This is the front half of a two-part ring that holds a rotating wrist onto its base and guides the lock's button. Datum: wrist axis at the base's rim, z up.

- Base: flange 53 mm across up to z = 0.8, then a 42 mm neck with a 44.5 mm bead from z = 2.1 to 3.3.
- Hub: 44 mm flange turning below z = 9.2. Above it sits a bearing, 39.4 mm outside, whose 44 mm flange ends at z = 10.
- Rear half: meets you on the centre plane, with M2 threads 23.9 mm each side of the axis at z = 5.
- Lock button: 8 × 4.6 mm, at z = 5.2, 20° anticlockwise from the middle of your half, seen from above, moving 1.85 mm inward. Its bolt is 4.8 × 1.2 mm, at z = 4.75.

Hub and spring lift your half with 257 N. The locked bolt pushes sideways with 421 N. Patients touch it. 1,000 a year.

The ring works as a clamp with two inner lips. The upper one, bored 39.4 mm, seats the bearing. The lower one, 1.2 mm thick and bored 42.3 mm, hooks under the base's bead. Between them a 44.5 mm groove clears the hub. The 257 N shears the lower lip over 84 mm², only 3 MPa.

Since every main surface is round, I turn a full ring from 6061-T6 and mill it back to the joint face. That face stops 0.05 mm short of the centre plane, so the screws pull the halves onto the bead. A plain M2 cap screw's 3.8 mm head, seated 6.5 mm from the centre plane, would stand 0.6 mm proud of the ring's side, where patients touch. Sunk deep enough to hide, its 4 mm well would leave almost no wall to the groove. So I take M2 × 8 cap screws with heads turned down to 3 mm, in 3.2 mm wells with floors 5 mm from the centre plane. The heads' edges then lie 0.15 mm under the side, and the screws reach 3 mm into the rear half. The wells' thin outer edges are blunted before plating.

The button's pocket is 0.05 mm larger all round, and its floor stops the button after 1.85 mm. A narrow slot behind it guides the bolt and carries its side force. The outside is 53 mm, like the base, with a bevel to 46.6 mm at the top. A shallow rebate runs along the lower edge near the button. Satin nickel finishes it.

CAD program (CadQuery, mm):

```python
"""Collar front half. The collar is a split clamp; the front half takes the screws' heads and the catch."""

import math
import cadquery as cq

COLLAR_D = 53
COLLAR_H = 13
COLLAR_BEVEL = 4
COLLAR_TOP_D = 46.6
FLANGE_T = 0.8
CLAMP_X, CLAMP_Z, CLAMP_SEAT, CLAMP_GAP = 23.9, 5, 5, 0.1  # seats M2 x 8 cap screws, whose heads are turned down to 3 mm
CATCH_TURN = 20
CATCH_Z = 5.2
CATCH_W = 8
CATCH_H = 4.6
CATCH_R = 0.5
CATCH_SEAT = 25.5
CATCH_TRAVEL = 1.85
BOLT_W = 4.8
BOLT_T = 1.2
BOLT_DROP = 0.45
NECK_D, GROOVE_D, BEAD_SPAN, LIP_Z = 42, 44.5, (2.1, 3.3), 10
BUSH_OD = 39.4
COLLAR_FOOT = FLANGE_T + 0.1
LIP_D = NECK_D + 0.3
LEAD_IN = 0.3
REBATE_ARC, REBATE_H, REBATE_R = 37, 0.6, 25  # in the collar's lower edge, to each side of the catch
RUN = 0.05


def turn_to_catch(tool):
    """Turn a tool drawn about the -y direction to the catch's place on the collar."""
    return tool.rotate((0, 0, 0), (0, 0, 1), CATCH_TURN)


COLLAR_PROFILE = [
    (LIP_D / 2, COLLAR_FOOT),
    (COLLAR_D / 2 - 0.3, COLLAR_FOOT),
    (COLLAR_D / 2, COLLAR_FOOT + 0.3),
    (COLLAR_D / 2, COLLAR_H - COLLAR_BEVEL),
    (COLLAR_TOP_D / 2, COLLAR_H),
    (BUSH_OD / 2, COLLAR_H),
    (BUSH_OD / 2, LIP_Z + LEAD_IN),
    (BUSH_OD / 2 + LEAD_IN, LIP_Z),
    (GROOVE_D / 2, LIP_Z),
    (GROOVE_D / 2, BEAD_SPAN[0]),
    (LIP_D / 2 + LEAD_IN, BEAD_SPAN[0]),
    (LIP_D / 2, BEAD_SPAN[0] - LEAD_IN),
]

# The front half of the turned collar
half = cq.Workplane("XZ").polyline(COLLAR_PROFILE).close().revolve(360, (0, 0, 0), (0, 1, 0))
front = cq.Workplane("XY").box(60, 30, 20, centered=(True, False, False)).translate((0, -30 - CLAMP_GAP / 2, 0))
half = half.intersect(front)

# Clamp screws: clearance holes and head seats
screws = [(CLAMP_X, CLAMP_Z), (-CLAMP_X, CLAMP_Z)]
for d, y in ((2.2, 0), (3.2, CLAMP_SEAT)):
    half = half.cut(cq.Workplane("XZ").workplane(offset=y).pushPoints(screws).circle(d / 2).extrude(20))

# Catch pocket
pocket = (
    cq.Workplane("XZ", origin=(0, -CATCH_SEAT + CATCH_TRAVEL, CATCH_Z))
    .rect(CATCH_W + 2 * RUN, CATCH_H + 2 * RUN)
    .extrude(4)
    .edges("|Y")
    .fillet(CATCH_R + RUN)
)
half = half.cut(turn_to_catch(pocket))

# Bolt slot
slot = (
    cq.Workplane("XZ", origin=(0, -CATCH_SEAT, CATCH_Z - BOLT_DROP))
    .slot2D(BOLT_W + 2 * RUN, BOLT_T + 2 * RUN)
    .extrude(-4)
)
half = half.cut(turn_to_catch(slot))

# Rebate, a round-ended arc slot
r_in, r_out = REBATE_R, REBATE_R + 4
s, c = math.sin(math.radians(REBATE_ARC)), math.cos(math.radians(REBATE_ARC))
rebate = (
    cq.Workplane("XY")
    .moveTo(-r_in * s, -r_in * c)
    .threePointArc((0, -r_in), (r_in * s, -r_in * c))
    .tangentArcPoint((r_out * s, -r_out * c), relative=False)
    .threePointArc((0, -r_out), (-r_out * s, -r_out * c))
    .tangentArcPoint((-r_in * s, -r_in * c), relative=False)
    .close()
    .extrude(COLLAR_FOOT + REBATE_H)
)
half = half.cut(turn_to_catch(rebate))

result = half
```
